- **Purpose:** in a walking toy, it takes the drive from a gear in the middle to a crank pulley at each end.
- **Datum:** the middle plane of the frame, distances along the axis.
- **Bearings:** 2.2 mm holes in two wooden plates, from 20 to 22.5 mm on each side.
- **Gear:** nylon, bore 2.1 mm, 5 mm long, to sit from -3.5 to +1.5 mm. It is pressed on from the + side before the frame is closed and must not shift or slip.
- **Pulleys:** hubs 4 mm long with D-shaped bores, 1.9 mm across and 1.4 mm over the flat. A child pushes them on from outside. They must stop 0.3 mm clear of the plates, with both crank pins at the same angle; each pin lies on the flat's side.
- **Loads:** 46 mN m at stall; 160 rpm. When a hand leans on the toy, a link at 28.8 mm on each side pulls with up to 35 N. At worst for bending, each pulls 29 N while the gear's teeth, at 10 mm radius, are held with 29 N the other way.
- **Yearly need:** 20,000, used indoors.

The holes call for 2 mm journals, yet the gear needs a tight seat. So the wire starts at 2.2 mm, is reduced to 2 mm on both sides, and keeps a knurled 2.2 mm seat in the middle. The gear slides freely over the journal and presses only on its last 5 mm. A 3.6 mm collar, upset beside the seat, stops it.

Each end has a flat 0.5 mm deep that starts at 22.8 mm. Its shoulder stops the pulley 0.3 mm from the plate. Both flats lie in one plane, which sets the cranks in phase without any adjustment.

It bends most beside the gear: (29 N x 7.6 mm + 14.5 N x 19.5 mm) / 0.79 mm³ = 640 MPa. Soft C45 would bend; cold-drawn wire is near its limit and needs a test. Nickel plating keeps rust away.

The shaft is 53 mm long and ends 0.3 mm inside the pulley hubs. Chamfered ends find the bores.

CAD program (FreeCAD, mm):

```python
"""Crankshaft. The flats put the two cranks in phase, and their shoulders stop the pulleys clear of the plates."""

import FreeCAD as App
import Part
from FreeCAD import Vector

PLY = 2.5
SHAFT_D = 2
FLAT_DEPTH = 0.5
END_PLAY = 0.3
LEAD_IN = 0.3
FRONT_INSIDE = 40
GEAR_W = 3
GEAR_HUB_L = 5
GEAR_SEAT_D = 2.2
GEAR_STOP_D = 3.6
GEAR_STOP_L = 1
PULLEY_HUB_L = 4
FRONT_OUT = FRONT_INSIDE / 2 + PLY
PULLEY_Y = FRONT_OUT + END_PLAY + PULLEY_HUB_L / 2
PULLEY_STOP = FRONT_OUT + END_PLAY
CRANKSHAFT_L = 2 * PULLEY_Y + PULLEY_HUB_L - 2 * LEAD_IN
GEAR_STOP = GEAR_W / 2 - GEAR_HUB_L


def shaft(length, flats_from, middle):
    """Pointed wire; the flats at its two ends lie in one plane, toward +x."""
    r, end = SHAFT_D / 2, length / 2
    outline = [(0, -end), (r - LEAD_IN, -end), (r, -end + LEAD_IN)]
    outline += middle
    outline += [(r, end - LEAD_IN), (r - LEAD_IN, end), (0, end), (0, -end)]
    profile = Part.Face(Part.makePolygon([Vector(x, 0, z) for x, z in outline]))
    rod = profile.revolve(Vector(0, 0, 0), Vector(0, 0, 1), 360)
    for z in (flats_from, -end):
        corner = Vector(r - FLAT_DEPTH, -SHAFT_D / 2, z)
        rod = rod.cut(Part.makeBox(SHAFT_D, SHAFT_D, end - flats_from, corner))
    return rod


def gear_seat():
    """The crankshaft's middle as (radius, z): the collar, the knurled seat and its lead-in."""
    r, seat, stop, back = SHAFT_D / 2, GEAR_SEAT_D / 2, GEAR_STOP_D / 2, GEAR_STOP - GEAR_STOP_L
    return [(r, back), (stop, back), (stop, GEAR_STOP), (seat, GEAR_STOP), (seat, GEAR_W / 2), (r, GEAR_W / 2 + LEAD_IN)]


crankshaft = shaft(CRANKSHAFT_L, PULLEY_STOP, gear_seat())

result = crankshaft
Part.show(result)
```
